Rinse water and a puddle developer must fall on a wafer as two solid streams, with nitrogen blown beside them to dry it. The block that does this sits on the front of a thin arm.

- Seat: 8 mm plate with an oblong slot, 6 × 9 mm, its long side along the arm. An M4 × 6 screw with a 0.8 mm washer enters from behind. The plate may be rolled 0.3 mm thin.
- All outlets point the same way, parallel to the plate and 40 degrees off the arm's outward direction, within 1 degree. Seen from the front with the arm's root below, they turn to the left, toward the wafer.
- Liquids, 2 bar: two M5 fittings that arrive along the arm from its root, with 3.5 mm of thread, 6.8 mm gaskets and 7 mm hexagons. Their hose clamps need 9.5 mm from centre to centre.
- Nitrogen, 1 bar: two plastic lines, 3.2 mm outside, that end open in the block.
- Water, developer and nitrogen stay apart. The developer is alkaline.
- 100 a year.

Four separate ways are stacked away from the arm in a block 24 mm high, 5.25 mm apart: liquid, gas, liquid, gas. That puts the two hose fittings 10.5 mm apart, past the 9.5 mm their clamps need, and leaves 1.25 mm of steel between an M5 thread and a gas way.

Each liquid enters a blind M5 port from the root side and turns into a 1.6 mm jet hole, about 2.8 mm long. The outlet face is cut square to the jets, so each stream leaves with an even edge. The gas ways run straight through at 3 mm and grip the 3.2 mm lines, which need no fitting.

The block is 9 mm wide, which gives the 6.8 mm gaskets a full flat. The spigot has 0.04 mm of play in the slot, or 0.8 degrees, and ends 0.4 mm inside the plate so that the screw clamps.

It is milled on end from 316, and the slanted holes are drilled in a jig.

CAD program (OpenSCAD, mm):

```openscad
// Stream nozzle.

$fn = 96;
eps = 0.01;

LEAD = 0.4;  // lead-in of seats
ARM_T = 8;
ARM_BEND = 20;  // the arm's end bends so far toward the wafer
SPRAY_SLANT = 30;  // the jets lean so far from square to the wafer, away from the arm's root

// the nozzle is aimed by an oblong spigot that ends inside the arm's rolled plate
KEY_W = 6;
KEY_L = 9;
KEY_H = ARM_T - 0.4;
KEY_PLAY = 0.04;
KEY_SCREW = 5;

// the block; y points out along the arm, z away from its front face
STREAM_W = 9;
STREAM_Y = [-6, 5.5];
STREAM_L = 24;
STREAM_R = 2;

STREAM_DECKS = [5.5, 16];
JET_D = 1.6;
JET_L = 4.5;
GAS_DECKS = [10.75, 21.25];
GAS_BORE = 3;
PORT_THREAD = 3.5;
PITCH = [[3, 0.5], [4, 0.7], [5, 0.8], [6, 1]];
DRILL_POINT = 0.3;

JET = 90 - SPRAY_SLANT - ARM_BEND;  // angle of the jets from y

// A drilled hole with a pointed end, from the origin up along z.
module bore(d, depth) {
    rotate_extrude()
        polygon([
            [0, -eps],
            [d / 2, -eps],
            [d / 2, depth],
            [0, depth + DRILL_POINT * d]
        ]);
}

// A blind thread for a screw that enters so far.
module blind(m, screw) {
    pitch = lookup(m, PITCH);
    bore(m - pitch, screw + 4 * pitch);
    translate([0, 0, -eps])
        cylinder(d = m, h = screw + 2 * pitch + eps);
}

// Places a hole in the slanted face, square to it.
module jet_seat(z) {
    rotate([0, 0, JET])
        translate([0, JET_L, z])
            rotate([90, 0, 0])
                children();
}

// A circle drawn out by so much along y.
module oblong(width, stretch) {
    hull()
        for (y = [-stretch / 2, stretch / 2])
            translate([0, y])
                circle(d = width);
}

module key_outline() {
    oblong(KEY_W - KEY_PLAY, KEY_L - KEY_W);
}

module stream_outline() {
    depth = STREAM_Y[1] - STREAM_Y[0];
    difference() {
        hull() {
            translate([-STREAM_W / 2, STREAM_Y[0]]) {
                square([STREAM_W, depth - STREAM_R]);
                square([STREAM_W - STREAM_R, depth]);
            }
            translate([STREAM_W / 2 - STREAM_R, STREAM_Y[1] - STREAM_R])
                circle(STREAM_R);
        }
        // the jets leave square to this face
        rotate(JET)
            translate([-STREAM_W, JET_L])
                square([2 * STREAM_W, STREAM_W]);
    }
}

module block() {
    hull() {
        linear_extrude(STREAM_L - LEAD)
            stream_outline();
        linear_extrude(STREAM_L)
            offset(delta = -LEAD)
                stream_outline();
    }
}

module key() {
    translate([0, 0, -KEY_H])
        hull() {
            translate([0, 0, LEAD])
                linear_extrude(KEY_H - LEAD + 1)  // rooted in the block
                    key_outline();
            linear_extrude(KEY_H)
                offset(delta = -LEAD)
                    key_outline();
        }
}

difference() {
    union() {
        block();
        key();
    }

    translate([0, 0, -KEY_H])
        blind(4, KEY_SCREW);

    for (z = STREAM_DECKS) {
        translate([0, STREAM_Y[0], z])
            rotate([-90, 0, 0])
                blind(5, PORT_THREAD);
        jet_seat(z)
            bore(JET_D, JET_L);
    }

    // grip the open ends of the 3.2 mm lines
    for (z = GAS_DECKS)
        jet_seat(z)
            translate([0, 0, -eps])
                cylinder(d = GAS_BORE, h = JET_L + STREAM_W + eps);
}
```
